This block holds both chambers of a two-stage vane pump, 19 m³/h at 1,720 rpm. Datum: shaft axis, (y, z) across and up, mm.

Two steel rotors, 76 across, run on one shaft: 73.93 long at the rear, 21.93 at the drive end. Each has two vanes that may slide out 12. They turn from the top toward −y. Sealing gap 0.03 to 0.05, end play 0.07, oil 50 K over the room. Between the rotors sits a bush, 26 outside, 23 long.

Flat plates close both ends: M8 bolts pass at (±42, −46), (−15, 55), (40, 54); 6 mm dowels at (12, 56), (−27, −55); M6 screws at (24, 56), (−12, −60). Gas arrives at (−44, 50) through an 18 mm bore, pressure oil at (0, 51); both plates need the oil. An M8 bleed jet sits on top.

Two reeds, 16 × 54, on M4 screws, must stay under oil, whose lowest level is z −12. The case wall is at y 67. A splash guard needs two M4 holes above them, at z 38, 8 and 28 from the rear face. 2,400 a year.

The running gaps decide the material. Grey iron grows nearly as steel does; aluminium would open the end play from 0.07 to about 0.11 at 50 K. The block is thick and its running faces are ground, so it is sand-cast, then bored from each end.

A 12 mm vane stroke round a 76 rotor gives bores of 88. Their centres stand 5.96 off the shaft, which leaves a gap of 0.04. Chambers are 74 and 22 deep with 24 of iron between them for the bush. I turn the two offsets 60° apart: a straight 12 mm passage then lies 30° before the first stage's sealing line and 30° behind the second's, and joins them without a crossing duct.

The reeds share one milled face at y 57, centred at z −26, so their upper edges are 6 under the lowest oil. One serves the short stage; the other relieves the long one. Each chamber's floor has a run-out, 88.3 across and 1 wide, so that the wheel can grind bore and floor in one holding. An 8 mm duct carries oil through to the rear plate.

CAD program (CadQuery, mm):

```python
"""Cylinder. Here x and y are the brief's y and z; z runs along the shaft, with the drive end's face on 0 and the rear face on -120."""

import cadquery as cq
from math import atan2, cos, degrees, hypot, radians, sin, tan

PITCH = {3: 0.5, 4: 0.7, 5: 0.8, 6: 1, 8: 1.25, 12: 1.75}
CLEAR = {3: 3.4, 4: 4.5, 5: 5.5, 6: 6.6, 8: 9}
PIN_GRIP = 0.015


def slope(angle):
    return tan(radians(angle))


def polar(r, angle, centre=(0, 0)):
    """A place (x, y) at an angle from the top, in the sense in which the rotors turn."""
    return centre[0] - r * sin(radians(angle)), centre[1] + r * cos(radians(angle))


def pair(*spots):
    return [(side * a, b) for a, b in spots for side in (-1, 1)]


GROOVE_W = 3.3
GROOVE_H = 1.9
PORT_RING = 22
BORE_D, ROTOR_D, SEAL_GAP, LONG, SHORT, MIDDLE = 88, 76, 0.04, 74, 22, 24
RUN_OUT_D, RUN_OUT_W = BORE_D + 0.3, 1  # for the grinding wheel, at each chamber's floor
OFFSET = (BORE_D - ROTOR_D) / 2 - SEAL_GAP
TRANSFER_ANGLE, SEAL_TURN = -60, 30  # the passage lies before the long stage's sealing line, and behind the short one's
LONG_CENTRE, SHORT_CENTRE = polar(-OFFSET, TRANSFER_ANGLE + SEAL_TURN), polar(-OFFSET, TRANSFER_ANGLE - SEAL_TURN)
CYLINDER_L = SHORT + MIDDLE + LONG
BUSH_D = 26
JOURNAL = 20
BUSH_DRAIN, BUSH_FEED = 7, 16  # from the long stage; the drain leads the oil to the short stage, which takes the air out of it
TIE_BOLTS = [*pair((42, -46)), (-15, 55), (40, 54)]
DOWELS = [(12, 56), (-27, -55)]
DOWEL_D = 6
DOWEL_HOLE = 13
STACK_SCREWS, STACK_THREAD = [(24, 56), (-12, -60)], 11  # they hold the end plates on until the M8 bolts are in
MODULE_TOP = 65
DUCT_THREAD = 10
JET_SEAT = 13
JET_SINK = 2
GALLERY = (-44, 50)
GALLERY_D = 18
INTAKE_W = 16
INTAKE_L = 28
INTAKE = [GALLERY, (GALLERY[0] / 2, GALLERY[1] / 2)]
TRANSFER, TRANSFER_D = polar(48, TRANSFER_ANGLE), 12
LONG_OUTLET, LONG_OUTLET_L = [TRANSFER, polar(33, TRANSFER_ANGLE)], 24  # every port leaves over half of a vane's length on the wall
SHORT_INLET, SHORT_INLET_L = [TRANSFER, polar(37, TRANSFER_ANGLE + 25)], 8
VALVE_FACE, VALVE_Z, VALVE_PORTS, PORT_D, PORT_L, PORT_RISE = 57, -26, (-SHORT / 2, -72), 9, 32, 10  # both reeds lie under the lowest oil level
REED_HOLES = (5, 14)
REED_PORT = 47
BAFFLE_FOOT = 38
BAFFLE_HOLES = (8, 28)
REED_SCREWS = [(VALVE_Z, x - REED_PORT + s) for x in VALVE_PORTS for s in REED_HOLES]
BAFFLE_SCREWS = [(BAFFLE_FOOT, s - CYLINDER_L) for s in BAFFLE_HOLES]
OIL_DUCT = (0, 51)
MAIN_D = 8
DUCT_D = 5
DUCT_R = 60
DUCT_SEAT = 8
DUCT_SINK = 12


def across(x):
    return cq.Workplane("YZ", origin=(x, 0, 0))


def level(z):
    return cq.Workplane("XY", origin=(0, 0, z))


def flank(y):
    return cq.Workplane("XZ", origin=(0, y, 0))


def holes(plane, spots, d, depth):
    return plane.pushPoints(spots).circle(d / 2).extrude(depth, combine=False)


def tapped(plane, spots, d, depth):
    """Blind threads; the tap drill goes two pitches further."""
    drill = holes(plane, spots, d - PITCH[d], depth + 2 * PITCH[d] * depth / abs(depth))
    return holes(plane, spots, d, depth).union(drill)


def groove(plane, path, width, depth):
    (ax, ay), (bx, by) = path
    length, angle = hypot(bx - ax, by - ay), degrees(atan2(by - ay, bx - ax))
    middle = ((ax + bx) / 2, (ay + by) / 2)
    return plane.pushPoints([middle]).slot2D(length + width, width, angle).extrude(depth, combine=False)


def ring_groove(plane, spot, d, depth):
    return plane.pushPoints([spot]).circle(d / 2 + GROOVE_W).circle(d / 2).extrude(depth, combine=False)


def module_outline():
    corners = [(0, VALVE_Z - 11), (VALVE_FACE + 3, VALVE_Z - 11), (VALVE_FACE + 3, 51), (45, MODULE_TOP), (-36, MODULE_TOP), (-36, 0)]
    plate = level(0).polyline(corners).close().extrude(-1)
    for spots, r in (([LONG_CENTRE], BORE_D / 2 + 10), ([SHORT_CENTRE], BORE_D / 2 + 7), ([GALLERY], GALLERY_D / 2 + 10), (TIE_BOLTS[:2], 10.5),
                     ([DOWELS[1], STACK_SCREWS[1]], 8.5)):
        for spot in spots:
            plate = plate.union(holes(level(0), [spot], 2 * r, -1))
    wire = plate.faces(">Z").wires().val()
    return wire.offset2D(4)[0].offset2D(-4)[0]


def duct_mouth(angle, z):
    return cq.Workplane(cq.Plane(origin=(*polar(DUCT_R, angle), z), xDir=(0, 0, 1), normal=(*polar(1, angle), 0)))


def oil_way(mouth):
    """A drilling to the seat of a bush, with a thread for its plug."""
    seat = cq.Solid.makeCone(DUCT_SEAT / 2, DUCT_SEAT / 2 - slope(59), 1, mouth.plane.origin, mouth.plane.zDir * -1)
    return (
        holes(mouth, [(0, 0)], DUCT_SEAT, DUCT_SINK)
        .union(cq.Workplane(obj=seat))
        .union(holes(mouth, [(0, 0)], 6, -DUCT_THREAD))
        .union(holes(mouth, [(0, 0)], DUCT_D, JOURNAL / 2 - DUCT_R))
    )


JET_Z = BUSH_FEED - MIDDLE - SHORT
MIDDLE_DRAIN = duct_mouth(TRANSFER_ANGLE, BUSH_DRAIN - MIDDLE - SHORT)
PORT_MOUTHS = [
    cq.Workplane(cq.Plane(origin=(VALVE_FACE, VALVE_Z, z), xDir=(0, 0, 1), normal=(1, -slope(PORT_RISE), 0))).workplane(offset=1)
    for z in VALVE_PORTS
]


def cylinder_casting():
    outline = module_outline()
    upper = cq.Workplane("XY").add(outline).toPending().extrude(SHORT + MIDDLE / 2, combine=False, taper=1)
    lower = cq.Workplane("XY").add(outline).toPending().extrude(LONG + MIDDLE / 2, combine=False, taper=1).mirror("XY")
    parting = (0, 0, -SHORT - MIDDLE / 2)
    return upper.translate(parting).union(lower.translate(parting))


front, back, side = level(0), level(-CYLINDER_L), across(VALVE_FACE)

part = (
    cylinder_casting()
    .cut(side.rect(400, 400).extrude(20, combine=False))
    .cut(holes(front, [SHORT_CENTRE], BORE_D, -SHORT))
    .cut(holes(back, [LONG_CENTRE], BORE_D, LONG))
    .cut(holes(level(-SHORT), [SHORT_CENTRE], RUN_OUT_D, RUN_OUT_W))
    .cut(holes(level(-SHORT - MIDDLE), [LONG_CENTRE], RUN_OUT_D, -RUN_OUT_W))
)
for spots, d in (([(0, 0)], BUSH_D), ([GALLERY], GALLERY_D), ([TRANSFER], TRANSFER_D), ([OIL_DUCT], MAIN_D), (TIE_BOLTS, CLEAR[8])):
    part = part.cut(holes(front, spots, d, -CYLINDER_L))
part = (
    part.cut(ring_groove(front, GALLERY, PORT_RING, -GROOVE_H))
    .cut(groove(back, INTAKE, INTAKE_W, INTAKE_L))
    .cut(groove(back, LONG_OUTLET, TRANSFER_D, LONG_OUTLET_L))
    .cut(groove(front, SHORT_INLET, TRANSFER_D, -SHORT_INLET_L))
)
for end, way in ((front, -1), (back, 1)):
    part = part.cut(holes(end, DOWELS, DOWEL_D - PIN_GRIP, way * DOWEL_HOLE))
    part = part.cut(tapped(end, STACK_SCREWS, 6, way * STACK_THREAD))
for d, depth in ((6.8, MODULE_TOP - JOURNAL / 2), (8, DUCT_THREAD), (JET_SEAT, JET_SINK)):
    part = part.cut(holes(flank(MODULE_TOP), [(0, JET_Z)], d, depth))
part = part.cut(oil_way(MIDDLE_DRAIN))
for mouth in PORT_MOUTHS:
    part = part.cut(holes(mouth, [(0, 0)], PORT_D, -PORT_L))
part = part.cut(tapped(side, REED_SCREWS + BAFFLE_SCREWS, 4, -8.5))

result = part
```
